A toy's gearbox drives its swivelling wheel turret through one vertical shaft. Please design that shaft. Heights are from its lower end, which is flush with the small end of the lower gear.

- Lower gear: plastic, bore 1.94 mm, from 0 to 5.55 mm. It must sit at exactly this height, because it meshes with a bevel gear below.
- Turret: plastic bearing, bore 3.1 mm, from 5.7 to 13.3 mm. It turns on the shaft.
- Upper gear: plastic, bore 1.94 mm, from 13.6 to 18.8 mm.
- Gearbox lid: blind bearing, bore 2.1 mm, from 19 to 25.6 mm.

Both gears turn with the shaft and go on from its ends. It runs at 175 rpm in grease and carries 75 mN m when the motor stalls. A cross axle passes with its top 2 mm below the lower end. We build 60,000 toys a year, one shaft in each.

Both gears must stop at a set height without a gauge, so the shaft itself provides the stops. It is 2 mm in diameter at both ends and 3 mm in the middle, from 5.55 to 13.6 mm. Each gear is pressed on until it meets a shoulder.

The thick part is also the journal for the turret, with 0.1 mm of play in its bore. It is 8.05 mm long for a 7.6 mm bearing, so the turret keeps 0.45 mm of end float and can't be clamped between the gears.

The ends are 0.06 mm over the gear bores for the press fit, and the upper one has 0.1 mm of play in the lid. A total length of 25 mm stops 0.6 mm short of the blind hole's end. At 75 mN m the 2 mm section sees 48 MPa in shear, which soft steel carries easily.

Steel C10C suits cold heading, which forms both thin ends from 3 mm wire with hardly any waste at this volume. Nickel plating keeps off rust. Both ends have 0.2 mm chamfers to start the gears.

The model, in build123d:

```python
"""Upright shaft."""

from build123d import *

SHAFT_D = 2
JOURNAL_D = 3
WHEEL_R = 9
WHEEL_X = 10.8
WHEEL_HUB_W = 4.5
SHAFT_L = 25
PIN_CHAMFER = 0.2
MITRE_NEAR = 3
MITRE_END = WHEEL_X - WHEEL_HUB_W / 2  # top of the lower (mitre) gear, above the cross axle's centre line
BOX_LOW = 22
OUTPUT_Z = BOX_LOW + 3.6
SHAFT_FOOT = WHEEL_R + MITRE_NEAR
SHAFT_JOURNAL = (MITRE_END - MITRE_NEAR, OUTPUT_Z - SHAFT_FOOT)  # between the mitre gear and the output gear; it sets their end float


def pin_profile(length, collar=None):
    """Radius and height round a chamfered pin, which may be thicker between two heights."""
    r, c = SHAFT_D / 2, PIN_CHAMFER
    shoulders = [(r, collar[0]), (JOURNAL_D / 2, collar[0]), (JOURNAL_D / 2, collar[1]), (r, collar[1])] if collar else []
    return [(0, 0), (r - c, 0), (r, c), *shoulders, (r, length - c), (r - c, length), (0, length)]


length = SHAFT_L
collar = SHAFT_JOURNAL

with BuildPart() as pin:
    with BuildSketch(Plane.XZ):
        Polygon(*pin_profile(length, collar), align=None)
    revolve(axis=Axis.Z)

result = pin.part
```
